- Plain bearing for the spindle that turns a robot's head. One sits at each end of a housing, facing outward.
- Spindle: turned aluminium, 24.96 mm, at most 5 rpm, through a third of a turn.
- Housing: bore 31 mm, end faces 35 mm across and 85 mm apart.
- Above the upper bush a stainless washer, 36 mm across, carries the head and rests on it with about 16 N. Below the lower one a steel washer on the spindle must stay clear in normal use, but catch it if someone lifts the head. It lies 3.3 mm below the housing's end.
- A visitor can push the head with 40 N, 230 mm above the housing, before the robot tips.
- No lubrication after assembly; dry, indoors. Ten a year.

Speed and load are low, but the spindle is soft aluminium and nobody will oil it. Acetal runs dry against it without scoring, so I turn the bush from acetal rod.

The worst push loads the upper bush with about 40 × 309 / 73 = 170 N. Over 25 × 18 mm of bearing that is 0.4 MPa, which is little for this plastic.

The body is 15 mm long and 31.08 mm across, a press fit of 0.08 mm. Pressing it in narrows the bore by up to about as much, so I bore 25.2 mm and keep at least 0.16 mm of play. A flange, 35 mm across and 3 mm thick, sits on the housing's end. On top it is the thrust face for the head; below it leaves 0.3 mm to the washer, which is clear in use and stops a lifted head. One piece therefore does both ends. Seat and bore are cut in one chucking, so they run true.

The part in CadQuery (millimetres):

```python
"""Neck bush."""

import cadquery as cq

BUSH_T = 3
NECK_BUSH_BORE = 25.2
COLUMN_BORE = 31
COLUMN_PILOT = 35
NECK_BUSH = [(NECK_BUSH_BORE, -15, 0.4), (COLUMN_BORE + 0.08, -15, 0.5), (COLUMN_BORE + 0.08, 0), (COLUMN_PILOT, 0), (COLUMN_PILOT, BUSH_T, 0.3), (NECK_BUSH_BORE, BUSH_T, 0.5)]


def broken(profile):
    """A turned profile of (diameter, z) or (diameter, z, chamfer), as (radius, z) with its chamfers."""
    points, out = [cq.Vector(p[0] / 2, p[1]) for p in profile], []
    for k, p in enumerate(profile):
        near = (points[k - 1], points[(k + 1) % len(points)])
        out += [points[k] + (q - points[k]).normalized() * p[2] for q in near] if len(p) > 2 else [points[k]]
    return [(p.x, p.y) for p in out]


def turned(profile):
    return cq.Workplane("XZ").polyline(broken(profile)).close().revolve(360, (0, 0, 0), (0, 1, 0))


bush = turned(NECK_BUSH)

result = bush
```
